Please design the lowest leg tube of a telescopic ladder. Heights are from its foot; "side" means square to the rungs.

A 25 x 60 mm bar crosses the foot along the rungs' direction, from 0 to 60 mm, held by an M6 bolt from the side at 30. An insert in the foot takes a 4 mm rivet on each side at 12. A fixed collar for 69 mm tube rests on a 45 degree seat that starts at 187 and widens downward to 70.6 mm; its 8 mm pin enters from the rung side at 192. The top collar sits on the tube's end at 498.5. It has barbs on both sides at 483, 4 mm wide and domed to a 5.4 mm circle, and an 8 mm lock pin from the rung side at 487.

A 65 mm tube slides inside on a plastic rim of 65.9 mm. The rim's top edge must be stopped at about 391. With the climber at one end of a rung, loads are up to 1,500 N down and 160 Nm of bending at the top. Expect rain and grit. We need 120,000 a year.

The collars set the outside at 69 mm and the sliding rim sets the bore. A 1.2 mm wall gives 66.6 mm, so the rim has 0.33 mm of play a side. In drawn 6061-T6 the full section sees 160 Nm / 4,260 mm³ = 38 MPa.

Both stops are pressed from the wall, so nothing is added. A ring 0.6 mm deep starts at 391 mm: it overlaps the rim by 0.27 mm and clears the 65 mm tube by 0.2 mm when that is centred. The rim's play is more, 0.33 mm, so near full lift a side load brings the tube against the ring before the rim reaches the bore, and the two can rub there. A bead 0.8 mm high, with its top at 187 mm, carries the fixed collar on a 45 degree flank.

The foot is notched 25.6 mm wide and 60 mm high, so the notch's top edge stands on the bar. All holes lie on two square axes for a simple drilling jig: 8.6 mm for the lock pin, 8.1 for the fixed pin, 6 for the barbs, 6.6 for the bolt and 4.1 for the rivets. The tube is brushed inside and anodised for the sliding rim and the weather.

The part in OpenSCAD (millimetres):

```openscad
// Base tube.

$fn = 96;

FIXED_Z = 220;
PITCH = 295;  // rung to rung, extended
STACK = 30;  // rung to rung, closed
TRAVEL = PITCH - STACK;
BASE_D = 69;
TUBE_WALL = 1.2;
BASE_Z = 28;
OVERLAP = 110;
TUBE_L = PITCH + OVERLAP;
TUBE_TOP = 11.5;  // above the middle of its rung
BASE_L = FIXED_Z + PITCH + TUBE_TOP - BASE_Z;
// pull-out stop for the next tube's plug; ring and bead are pressed into the loose tube
RING_DEPTH = 0.6;
RING_W = 6;
RING_RAMP = 0.8;
FLOAT = 1.5;  // a locked stage can be lifted so far, so the pin has time to drop
RING_LATE = 1.5;  // the pin ends the lift; the ring is met only with the lock pins held back
REACH = TRAVEL + FLOAT + RING_LATE;
PIN_HOLE_D = 8.6;
COLLAR_HOLE_D = 6;
// carries the fixed rung; its top, from the rung's middle
BEAD_H = 0.8;
BEAD_W = 8;
BEAD_Z = -5;
PLUG_PLAY = 0.33;
PLUG_FALL = 0.15;  // the rim's top falls outward, as draft for the mould's jaws
ANCHOR_HOLE_D = 8.1;
BARB_Z = -4;
BAR_W = 25;
BAR_H = 60;
BAR_R = 2;
NOTCH_W = BAR_W + 0.6;
BOLT_HOLE_D = 6.6;
RIVET_HOLE_D = 4.1;
RIVET_Z = 12;

pin_z = BASE_L - TUBE_TOP;

// The outline of the base tube's bead, up to its top at z.
function bead(r, z) =
    [[r, z - BEAD_W], [r + BEAD_H, z - 3 * BEAD_H], [r + BEAD_H, z - BEAD_H], [r, z]];

// The outline of the tube's outer face (depth 0), or of its bore, from the bottom up.
function tube_skin(depth) =
    let (
        r = BASE_D / 2 - depth,
        ring_z = STACK + REACH + BASE_L - TUBE_L - PLUG_FALL - RING_RAMP * PLUG_PLAY / RING_DEPTH,
        ring = [
            [r, ring_z],
            [r - RING_DEPTH, ring_z + RING_RAMP],
            [r - RING_DEPTH, ring_z + RING_W / 2],
            [r, ring_z + RING_W]
        ]
    )
    concat([[r, 0]], bead(r, FIXED_Z + BEAD_Z - BASE_Z), ring, [[r, BASE_L]]);

function reversed(points) = [for (i = [len(points) - 1 : -1 : 0]) points[i]];

module tube() {
    rotate_extrude($fn = 360)
        polygon(concat(tube_skin(0), reversed(tube_skin(TUBE_WALL))));
}

// notch for the bar
module notch() {
    rotate([90, 0, 90])
        linear_extrude(height = 2 * BASE_D, center = true)
            offset(r = BAR_R) offset(delta = -BAR_R)
                square([NOTCH_W, 2 * BAR_H], center = true);
}

difference() {
    tube();

    // holes through the wall on the rung's side
    for (hole = [[PIN_HOLE_D, pin_z], [ANCHOR_HOLE_D, pin_z - PITCH]])
        translate([0, 0, hole[1]])
            rotate([0, 90, 0])
                cylinder(d = hole[0], h = BASE_D);

    // holes through both side walls
    for (hole = [[COLLAR_HOLE_D, pin_z + BARB_Z], [BOLT_HOLE_D, BAR_H / 2], [RIVET_HOLE_D, RIVET_Z]])
        translate([0, 0, hole[1]])
            rotate([90, 0, 0])
                cylinder(d = hole[0], h = 2 * BASE_D, center = true);

    notch();
}
```
